- Carries the pivot of a hand lever's crank inside a tool's hollow base, and takes the lever's end stops.
- Datum: pivot axis; z = 0 is the face towards the crank.
- Bolts against two pads, 24 × 84 mm, centred at x = ±55, with M5 threads at (±55, ±28) and 4 mm dowels at (±55, 0).
- Flanged bush, 39 mm outside, 16 mm long, with a 2 mm flange that lies on z = 0.
- Two stop pins, Ø10 × 20, at (±30, 0), standing 8.5 mm out of z = 0.
- An M10 ball plunger at (0, 32).
- A cover lies 17.5 mm below z = 0.
- Worst load: 200 N on the lever at 225 mm, against the stops.
- The pivot runs dry; clean room. 100 a year.

Pivot, stops and detent must agree with each other, so they all sit in one milled block of 6061, with the bush's seat and the holes for pins and dowels cut in one set-up.

The block is 134 × 84 mm, to cover both pads, and 15 mm thick: the bush's 14 mm barrel lies wholly inside it, and 2.5 mm stays free above the cover. The M5 heads sink 5.5 mm into the underside.

At the stops, 45 N·m becomes 750 N on each pin. The pins are pressed 11.5 mm deep, and with the overhang their holes see a peak of about 45 MPa, well within 6061. The same moment and the pull itself put up to 510 N on a dowel, so the screws needn't carry it in shear. Between the plunger's thread and the edge there are 5 mm of metal. A chamfer at the bush's seat clears the root of its flange.

The part in CadQuery (millimetres):

```python
"""Bridge. Here z = 0 is the underside; the face towards the crank, the brief's z = 0, lies at z = 15."""

import cadquery as cq

BRIDGE_L, BRIDGE_W, BRIDGE_T, BRIDGE_R = 134, 84, 15, 6
PAD_X = 55
PAD_PITCH = 28
BRIDGE_SCREWS = [(sx * PAD_X, sy * PAD_PITCH) for sx in (-1, 1) for sy in (-1, 1)]
BRIDGE_DOWELS = [(-PAD_X, 0), (PAD_X, 0)]
BRIDGE_SINK = 5.5
BUSH_OD = 39
BUSH_WALL = 2
STOP_R = 30
STOP_D = 10
STOP_PINS = [(-STOP_R, 0), (STOP_R, 0)]
DETENT_R = 32
PLUNGER_M = 10
DOWEL_D = 4
CLEAR = {2.5: 2.9, 3: 3.4, 4: 4.5, 5: 5.5, 6: 6.6}
COUNTERBORE = {3: 6.5, 5: 10}
RUN, PRESS = 0.05, 0.03


result = (
    cq.Workplane("XY")
    .rect(BRIDGE_L, BRIDGE_W)
    .extrude(BRIDGE_T)
    .edges("|Z")
    .fillet(BRIDGE_R)
    .faces("<Z")
    .workplane(origin=(0, 0, 0))
    .pushPoints(BRIDGE_SCREWS)
    .cboreHole(CLEAR[5], COUNTERBORE[5], BRIDGE_SINK)
    .faces(">Z")
    .workplane(origin=(0, 0, 0))
    .cskHole(BUSH_OD, BUSH_OD + 2 * BUSH_WALL, 90)
    .pushPoints(BRIDGE_DOWELS)
    .hole(DOWEL_D + 2 * RUN)
    .pushPoints(STOP_PINS)
    .hole(STOP_D - PRESS)
    .pushPoints([(0, DETENT_R)])
    .hole(PLUNGER_M)
)
```
